Front and flanks of a vehicle's electrical cabinet, with no seam showing at the corners. Datum: centreline, floor, and the front face (x backward), mm.

It stands at z 335 on a nose 590 wide with R40 corners, and meets a back sheet at x 200. From z 885 a hood of the same section leans back 20°. Hood, mast and scanner weigh about 25 kg.

An equipped plate goes in whole from the front, y −200 to 228, z 378 to 836. The 508 square door is centred at z 607. Its hinge leaves take M4 at y −238, z 411, 451, 763 and 803. Its latches reach behind the skin to y 242.

Each flank carries a sensor box: two 4.2 mm screws at x 151, z 789 and 823, and a grommet for a 16 hole between them.

Wiped daily; 60 a year.

One sheet wraps both flanks, both corners and the front, so no seam shows at a corner. It is 3 mm S235, laser cut flat at about 950 mm wide and bent round a radius punch to the nose's R40. Mild steel welds to the back and the hood and takes powder coat.

The top edge is a mitre. Where the hood leans back 20°, the two rounded sections meet on a plane at half that angle, so the edge drops about 6.5 mm from the front to the flanks.

The opening is 437 × 464 mm, 3 to 5 mm larger all round than the equipped plate. Its left edge is at y 232, which leaves 10 mm of sheet for the latches to grip. Corners have R10.

A 3 mm sheet is too thin to tap well for hinges, so their four holes are 5.4 mm for clinch nuts. The sensor boxes get clearance holes and the grommet's 16 mm hole in both flanks.

The model, in build123d:

```python
"""Cabinet shell.

Here x runs forward from the vehicle's rear axle, so the front face is x = 1180 and the brief's x is 1180 less this one. y runs to the left and z up from the floor.
"""

from math import radians, tan
from build123d import *

LEFT, RIGHT = 1, -1
SIDES = (RIGHT, LEFT)
X, Y, Z = Vector(1, 0, 0), Vector(0, 1, 0), Vector(0, 0, 1)
CLEAR = {3: 3.4, 4: 4.5, 5: 5.5, 6: 6.6, 8: 9, 10: 11, 12: 13.5, 16: 17.5}  # ISO 273, medium
CLINCH_HOLE = 5.4  # for a self-clinching nut M4
NOSE = 1180
HALF_W = 295
CORNER_R = 40
NOSE_TOP = 335
CABINET_BACK = 980
SHEET = 3
KNEE = 885
HOOD_LEAN = 20
OPENING = (-205, 232, 375, 839)
HINGE_Z = (431, 783)
LEAF_SCREW_Y = -238
LEAF_SCREWS = 40
EYE_BOX_X = 1003
EYE_BOX_Z = 806
EYE_BOX_SCREWS, EYE_LEAD_X, LEAD_HOLE = [(26, 17), (26, -17)], 26, 16


def facing(at, way, across=None):
    """The place at a point whose z axis points that way."""
    return Location(Plane(at, x_dir=across, z_dir=way))


def disc(d, z0, z1, mode=Mode.ADD):
    with Locations((0, 0, (z0 + z1) / 2)):
        Cylinder(d / 2, abs(z1 - z0), mode=mode)


def bore(d, z0, z1):
    disc(d, z0, z1, Mode.SUBTRACT)


def window(x0, x1, y0, y1, r=0, mode=Mode.SUBTRACT):
    with Locations(((x0 + x1) / 2, (y0 + y1) / 2)):
        RectangleRounded(abs(x1 - x0), abs(y1 - y0), r, mode=mode) if r else Rectangle(abs(x1 - x0), abs(y1 - y0), mode=mode)


def bores(d, points, z0, z1):
    with Locations(*points):
        bore(d, z0, z1)


INSIDE_W, INSIDE_R, INSIDE_X = HALF_W - SHEET, CORNER_R - SHEET, NOSE - SHEET
SEAM_Z = KNEE - INSIDE_R * tan(radians(HOOD_LEAN / 2))
LEAF_HOLES = [(LEAF_SCREW_Y, z + s * LEAF_SCREWS / 2) for z in HINGE_Z for s in SIDES]


def cabinet_room(plane, rim):
    """The room inside a wrapped sheet: a rounded section along the plane's y, up to the mitred seam from the rim's height."""
    with BuildPart() as room:
        with BuildSketch(Plane(plane.origin, x_dir=plane.z_dir, z_dir=plane.y_dir)):
            window(-2 * HALF_W, 0, -INSIDE_W, INSIDE_W, INSIDE_R, Mode.ADD)
        extrude(amount=KNEE, both=True)
        with BuildSketch(Plane.XZ):
            seam = [(CABINET_BACK, SEAM_Z), (INSIDE_X - INSIDE_R, SEAM_Z), (INSIDE_X + INSIDE_R, 2 * KNEE - SEAM_Z), (INSIDE_X + INSIDE_R, rim), (CABINET_BACK, rim)]
            Polygon(*(seam if rim > KNEE else seam[::-1]), align=None)
        extrude(amount=HALF_W, both=True, mode=Mode.INTERSECT)
    return room.part


def wrapped(room, along):
    """The faces of the room that the sheet lies on: both flanks, both corners and the front."""
    return [f for f in room.faces() if abs(f.normal_at().dot(along)) < 0.01 and f.center().X > CABINET_BACK + 1]


upright = Plane((INSIDE_X, 0, KNEE), x_dir=Y, z_dir=X)
with BuildPart() as shell:
    thicken(wrapped(cabinet_room(upright, NOSE_TOP), Z), SHEET)
    with BuildSketch(Plane.YZ.offset(INSIDE_X)):
        window(*OPENING, 10, Mode.ADD)
        with Locations(*LEAF_HOLES):
            Circle(CLINCH_HOLE / 2)
    extrude(amount=SHEET, mode=Mode.SUBTRACT)
    with Locations(facing((EYE_BOX_X, 0, EYE_BOX_Z), Y, X)):
        bores(CLEAR[4], EYE_BOX_SCREWS, -HALF_W, HALF_W)
        bores(LEAD_HOLE, [(EYE_LEAD_X, 0)], -HALF_W, HALF_W)

result = shell.part
```
